- Links two belt stages that turn a robot's tool. It is upright; datum: lower face of the lower bearing, z up.
- Two ball bearings, 12 bore and 8 wide, at z = 0 to 8 and 24 to 32, with a loose spacer between their inner rings, which are 17.1 across.
- Large pulley on top: 12 bore, z = 32 to 48.5, key 4 × 4 × 12. A washer and an M4 screw clamp it and the inner rings with 5 kN.
- Pinion below: 11 bore, z = −29.5 to −2.5, pressed on from below over a key 4 × 4 × 18.
- Belt on the pinion: 400 N sideways at z = −16. Torque up to 4.8 N m, reversing.
- Yearly need: 300.

The clamp screw needs something to pull against, so the shaft has one collar, 16 across and 2.5 thick, between pinion and lower bearing. It touches only the bearing's inner ring.

Above it a single 12 mm journal, 48 long, carries both bearings and the large pulley. It ends 0.5 below the pulley's top, so the washer presses on the pulley and not on the shaft. Below the collar a stub of 11.03 gives the pinion 0.03 of interference.

C45 is turned, the two keyways are milled 2.5 deep, then journal and stub are ground, since both are fits. It is blackened. A grinding wheel can't reach into a sharp corner, and would leave a ridge beside the collar, under the bearing and the pinion. So journal and stub each have an undercut there, 2 wide and 0.2 deep. Its radius of 0.4 stands only 0.2 up the collar's face, and so clears the bearing's chamfer of 0.3.

The worst bending is at the lower bearing's middle: 400 × 20 = 8 N m, which makes 47 MPa in 12 mm. The undercuts see no more: at most 400 × 18 = 7.2 N m in 11.6 mm, again 47 MPa, and 400 × 13.5 = 5.4 N m in 10.63 mm, 46 MPa. At their radius that about doubles, to some 100 MPa; C45 bears over 200 in reversed bending. The M4 thread is 10 deep and passes beside the upper keyway with 1.5 of steel between.

CAD program (CadQuery, mm):

```python
"""Countershaft. Its z = 0 is the lower face of the upper bearing, 24 above the brief's datum."""

import math
import cadquery as cq


def tan(angle):
    return math.tan(math.radians(angle))


KEYED_PRESS = 0.03
LEAD_IN = 0.5
PITCH = {4: 0.7}
TAP_DRILL = {4: 3.3}
DRILL_POINT = 140
MOTOR_200 = dict(shaft=11, key=(4, 18))
KEY_SEAT = {4: (2.5, 1.8)}  # DIN 6885: depth in the shaft, depth in the hub
SECOND_BELT = dict(face=22, z=-40)  # it bears 560 N; the peak torque pulls 350 and the brake 375
FLANGE_T = 1.5
STAKE_LAND = 1  # a flange's seat runs on past it by land
COUNTER = dict(d=12, lower_z=-24, spacer_d=16, key=(4, 12), key_z=16.5, top_z=24)
UNDERCUT = dict(w=2, depth=0.2, slope=0.75, r=0.4)  # room for the grinding wheel's edge; the radius clears the bearing's chamfer


def core_depth(d, thread):
    """A blind hole is drilled three pitches deeper than its thread."""
    return thread + 3 * PITCH[d]


def tap_blind(d, thread):
    core, depth = TAP_DRILL[d] / 2, core_depth(d, thread)
    return turned([(0, 0), (d / 2, 0), (d / 2, -thread), (core, -thread), (core, -depth), (0, -depth - core / tan(DRILL_POINT / 2))])


def turned(corners):
    """A profile of (radius, z) revolved about Z."""
    return cq.Workplane("XZ").polyline(corners).close().revolve(360, (0, 0, 0), (0, 1, 0))


def key_place(d, width, z):
    """The floor of a shaft's keyway, which opens toward +x."""
    return cq.Workplane("YZ", origin=(d / 2 - KEY_SEAT[width][0], 0, z))


def shaft_keyway(d, key, z):
    return key_place(d, key[0], z).slot2D(key[1], key[0], 90).extrude(key[0])


def pulley_faces(belt, mid):
    return mid - belt["face"] / 2, mid + belt["face"] / 2


PINION_FACES = pulley_faces(SECOND_BELT, SECOND_BELT["z"])
SEAT_LENGTH = FLANGE_T + STAKE_LAND
PINION_ENDS = (PINION_FACES[0] - SEAT_LENGTH, PINION_FACES[1] + SEAT_LENGTH)
PINION_BORE, PINION_KEY = MOTOR_200["shaft"], MOTOR_200["key"]
COUNTER_THREAD = 10
STUB_D = PINION_BORE + KEYED_PRESS


def undercut(d, z, way):
    """Corners, going up, of the undercut that runs that way from the collar's face at z."""
    u, floor = UNDERCUT, d / 2 - UNDERCUT["depth"]
    return [(floor, z), (floor, z + way * (u["w"] - u["slope"])), (d / 2, z + way * u["w"])][::way]


def countershaft_profile():
    """The pinion is pressed on below its collar, over a key."""
    (foot, top), c = PINION_ENDS, COUNTER
    return [
        (0, foot),
        (STUB_D / 2 - LEAD_IN, foot),
        (STUB_D / 2, foot + LEAD_IN),
        *undercut(STUB_D, top, -1),
        (c["spacer_d"] / 2, top),
        (c["spacer_d"] / 2, c["lower_z"]),
        *undercut(c["d"], c["lower_z"], 1),
        (c["d"] / 2, c["top_z"] - LEAD_IN),
        (c["d"] / 2 - LEAD_IN, c["top_z"]),
        (0, c["top_z"]),
    ]


# the undercuts' corners, at the collar's two faces
reach = COUNTER["d"] / 2
roots = cq.selectors.BoxSelector(
    (-reach, -reach, PINION_ENDS[1] - 0.1),
    (reach, reach, COUNTER["lower_z"] + 0.1),
    boundingbox=True,
)

result = (
    turned(countershaft_profile())
    .edges(roots)
    .fillet(UNDERCUT["r"])
    .cut(shaft_keyway(PINION_BORE, PINION_KEY, SECOND_BELT["z"]))
    .cut(shaft_keyway(COUNTER["d"], COUNTER["key"], COUNTER["key_z"]))
    .cut(tap_blind(4, COUNTER_THREAD).translate((0, 0, COUNTER["top_z"])))
)
```
